Two suspension dampers of a patrol robot hang side by side from this part, which fills the 66 mm between two clamped plates and has an M6 bolt through its middle. Measured from one plate, the dampers' eyes are centred at 16.5 and 49.5 mm; each is 14 mm wide with a 12.06 mm bore, rocks a few degrees, and pulls or pushes with up to 1.18 kN. A loose spacer, 16 mm across and 9.4 long with a 12.1 bore, sits between each eye and its plate. Water and dust reach it, and 80 are wanted yearly.

An M6 bolt alone could not carry the dampers: 1.18 kN at 16.5 mm gives 19.5 N·m, over 900 MPa in a 6 mm rod. The sleeve takes the bending instead, and the bolt clamps its ends to the plates.

I turn it from C45 bar, with a spigot of 11.96 mm at each end and a 6.4 mm bore. The spigot's modulus is 154 mm³, so the stress is about 126 MPa, well within C45. Nickel plating protects the faces on which the eyes rock. It adds 0.02 mm to the diameter and still leaves about 0.08 in the eye.

The middle stays 16 mm thick over 18.8 mm and keeps the two eyes apart. Each spigot is 23.6 mm long, against 14 + 9.4 = 23.4 for eye and spacer, so the eye keeps 0.2 mm of play when the bolt is tight. The overall 66 mm takes the clamping force.

The model, in CadQuery:

```python
"""Long sleeve. Spans from plate to plate along z, with one plate at z = 0; each of its spigots takes a damper's eye and a loose spacer, the short sleeve."""

import cadquery as cq

SLIDE = 0.02
PLATED = SLIDE + 0.02  # comes off a shaft that takes 10 microns of nickel
LANE = 33  # each damper's half of the width between the plates
EYE_W = 14
EYE_BORE = 12
SLEEVE_D = 16

SHORT_SLEEVE = (LANE - EYE_W) / 2 - 0.1
SLEEVE_SPIGOT = LANE - SHORT_SLEEVE

d, end = EYE_BORE - PLATED, 2 * LANE
collar = (
    cq.Workplane("XY", origin=(0, 0, SLEEVE_SPIGOT))
    .circle(SLEEVE_D / 2)
    .extrude(end - 2 * SLEEVE_SPIGOT)
)
sleeve = (
    cq.Workplane("XY")
    .circle(d / 2)
    .extrude(end)
    .faces("<Z or >Z")
    .edges()
    .chamfer(0.3)
    .union(collar)
    .faces(">Z")
    .workplane(origin=(0, 0, end))
    .hole(6.4)
)

result = sleeve
```
